Please design the window behind a toy robot's mouth. It should look dark when the lamp is off and glow red when it is on.

Datum: centre of the ball-shaped head; x across, y up, z forward. The head's shell is 24.7 in radius inside and 26.55 outside here. Two slots go through it along z, with round ends and turned up like a smile:

- centre y = -13.3, width 2.5, 8.5 each way to the end's centre, arc radius 40
- centre y = -16.9, width 1.9, 5.1 each way, arc radius 45

The lamp's tip is at (0, -13, 14). Inside the shell, screw bosses limit you to |x| < 12, and the visor's edge to y < -9. Children poke at it from outside, and it must not come out. One per robot, 100,000 a year.

One smoked polycarbonate moulding fills both slots: it is tough against poking, and dark until the lamp behind it lights.

It goes in from behind. Two bars fit the slots with 0.1 to spare all round. Their face is a sphere of radius 26.0, about 0.5 below the skin, so the shell takes the scratches.

A flange behind joins the bars. It is 21.6 wide, runs from y = -18.8 to -10.2, and overlaps the slots by about 1 mm, so the lens can't be pulled out forward. Its front follows the shell's inside with 0.04 left for glue. Its back is a sphere of radius 23.3, which makes the flange about 1.4 thick and leaves 4.2 mm to the lamp's tip at the nearest. A finger that pushes inward loads only the glue, so that joint needs a test.

The model, in CadQuery:

```python
"""Mouth lens."""

import math
import cadquery as cq

WALL = 1.5
TALL = 30  # past the head's shell
GLUE_GAP = 0.04
HEAD_R = 26.2
MOUTHS = ((-13.3, 8.5, 2.5, 40), (-16.9, 5.1, 1.9, 45))  # height, half length, width, radius
LENS_BACK = HEAD_R - WALL - 1.4


def mouth_slots(z0, grow=0):
    slots = cq.Workplane("XY", origin=(0, 0, z0))
    for y, reach, width, radius in MOUTHS:
        half = width / 2 + grow
        rise = reach**2 / 2 / radius
        bend = radius + rise / 2  # radius of the arc along the slot's middle
        sin, cos = reach / bend, math.sqrt(1 - (reach / bend) ** 2)
        low = ((bend + half) * sin, y + bend - (bend + half) * cos)
        high = ((bend - half) * sin, y + bend - (bend - half) * cos)
        tip = (reach + half * cos, y + rise + half * sin)
        slots = (
            slots.moveTo(-low[0], low[1])
            .threePointArc((0, y - half), low)
            .threePointArc(tip, high)
            .threePointArc((0, y + half), (-high[0], high[1]))
            .threePointArc((-tip[0], tip[1]), (-low[0], low[1]))
            .close()
        )
    return slots.extrude(TALL)


def make_mouth_lens():
    mouths = mouth_slots(5, -0.1).intersect(cq.Workplane("XY").sphere(HEAD_R - 0.2))
    flange = (
        cq.Workplane("XY", origin=(0, 0, 5))
        .polyline([(7.5, -18.8), (10.8, -13.6), (10.8, -10.2), (-10.8, -10.2), (-10.8, -13.6), (-7.5, -18.8)])
        .close()
        .extrude(TALL - 5)
        .edges("|Z")
        .fillet(1)
        .intersect(cq.Workplane("XY").sphere(HEAD_R - WALL - GLUE_GAP))
    )
    return flange.union(mouths).cut(cq.Workplane("XY").sphere(LENS_BACK))


result = make_mouth_lens()
```
